At the top of a solenoid valve's gas-filled stem, this piece attracts an 11.4 mm armature that rests 0.85 mm below its lower face, z = 0, and closes the stem against oxygen at 1 MPa. A non-magnetic tube, 12 mm inside and 13 outside, ends at z = 2 and must join it gas-tight; a coil with a 13.2 mm bore surrounds it, and the steel housing that returns the flux has a 13.2 mm bore from z = 35.45 to a floor at 38.95. Down its middle go a 4.5 mm return spring and, from z = 9.6 upwards, a 4.9 mm adjusting stem with a 3.5 x 1 O-ring near its lower end and a 1/4-28 UNF thread from z = 31.45, which pulls up with 470 N; the gas adds 113 N, the range is 5 to 50 °C, and the yearly need is 2,000.

The piece is a magnet pole, a pressure plug and a tension member at once. 430 stainless is magnetic, resists rust and can be welded, so one turned bar does all three.

The lower end is an 11.4 mm pole, matching the armature. It widens to an 11.97 mm spigot that fits the tube's last 0.5 mm, and a 13 mm shoulder meets the tube's end. The weld melts this lap. It carries 583 N on 18.8 mm², or 31 MPa in shear.

The whole core is 38.55 mm long. Its 13 mm body reaches 3.1 mm into the housing's bore, so flux crosses a 0.1 mm gap there, and it stops 0.4 mm short of the floor, so it can't hold the housing up.

The 5 mm through bore guides the spring and squeezes the O-ring. The top is tapped 10.5 mm deep, and a cone below the thread leads the O-ring into the bore. Round the thread 101 mm² of steel remains, more than the pole face has.

The part in build123d (millimetres):

```python
"""Core."""

from build123d import *

UNF_1_4 = (6.35, 0.907, 5.5)
EDGE, SLIP = 0.3, 0.03  # edge break; play of a welded or bonded spigot
LEAD_IN = 0.7
POLE_DEPTH = 72
POLE_PLAY = 0.4  # over the core's top
LIFT = 0.4
SPACER_H = 8
LEAF_T = 0.2
LOWER_LEAF_Z = 6
SPACER_Z = LOWER_LEAF_Z + LEAF_T
UPPER_LEAF_Z = SPACER_Z + SPACER_H
STACK_TOP = UPPER_LEAF_Z + LEAF_T
GAP_SHIM_T = 0.3  # picked from 0.1 to 0.5: it raises the armature, and so sets the lift and the magnet's gap
SLEEVE_D = 13
SLEEVE_BORE = 12
POLE_NOSE, SLEEVE_LAP = 1.5, 0.5  # the weld melts the whole lap
ARMATURE_D, ARMATURE_L = 11.4, 17.5  # it hangs on the two flat springs, 0.3 clear of the sleeve
SHIM_T = 0.45
SPRING_BORE = 5
CORE_TAP, CORE_DRILL = 10.5, 12.5
ARMATURE_Z = STACK_TOP + GAP_SHIM_T
SHIM_Z = ARMATURE_Z + ARMATURE_L
SPRING_Z = SHIM_Z + SHIM_T
CORE_Z = SPRING_Z + LIFT
CORE_L = POLE_DEPTH - POLE_PLAY - CORE_Z
CORE_POLE = [(ARMATURE_D, 0), (ARMATURE_D, POLE_NOSE - EDGE), (SLEEVE_BORE - SLIP, POLE_NOSE),
             (SLEEVE_BORE - SLIP, POLE_NOSE + SLEEVE_LAP), (SLEEVE_D, POLE_NOSE + SLEEVE_LAP)]
DOWN = (Align.CENTER, Align.CENTER, Align.MAX)


def half_section(outline, bore=0):
    """The face between an outline and its bore, to be revolved about z."""
    points = [(bore, outline[0][1]), *outline, (bore, outline[-1][1])]
    with BuildSketch(Plane.XZ) as half:
        Polygon(*[(d / 2, z) for d, z in points], align=None)
    return half.sketch


def lead_in(mouth, bore, depth):
    with Locations((0, 0, -depth)):
        Cone(bore / 2, mouth / 2, LEAD_IN, align=DOWN, mode=Mode.SUBTRACT)


with BuildPart() as core:
    revolve(half_section([*CORE_POLE, (SLEEVE_D, CORE_L)], SPRING_BORE), Axis.Z)
    with Locations((0, 0, CORE_L)):
        CounterBoreHole(UNF_1_4[2] / 2, UNF_1_4[0] / 2, CORE_TAP, CORE_DRILL)
        lead_in(UNF_1_4[2], SPRING_BORE, CORE_DRILL)

result = core.part
```
